- Cross tie between the two legs of a conveyor stand; it keeps them from spreading or closing.
- The legs are upright steel tubes. Their inner faces are flat, 50 wide and 512 mm apart.
- Each pair has two ties, 400 and 505 mm above the floor.
- At that height someone will rest a foot on one: 500 N in the middle.
- The stand is zinc plated after assembly, so nothing may trap the plating bath.
- 360 a year.

The foot on the tie is the real load. If the ends give no support against bending, the moment is 500 x 0.512 / 4 = 64 N m. A 12 mm round bar would see 377 MPa and stay bent. At 16 mm it is 159 MPa, within the 235 of S235.

I choose solid round bar over tube because it can't hold plating liquid and needs no drain holes. It also has no right way up, and sits well inside the legs' 50 mm faces with room for a weld all round.

The piece is simply sawn square to 512 mm. All six in a conveyor are alike.

CAD program (FreeCAD, mm):

```python
"""Leg tie."""

import FreeCAD as App
import Part
from FreeCAD import Vector

WALL = 3
CONVEYOR_HALF = 250
SIDE_OUT = CONVEYOR_HALF + WALL
LEG_D = 25
TIE_D = 16
LEG_Y = SIDE_OUT + WALL + LEG_D / 2

TIE_L = 2 * LEG_Y - LEG_D

piece = Part.makeCylinder(TIE_D / 2, TIE_L)

result = piece
Part.show(result)
```
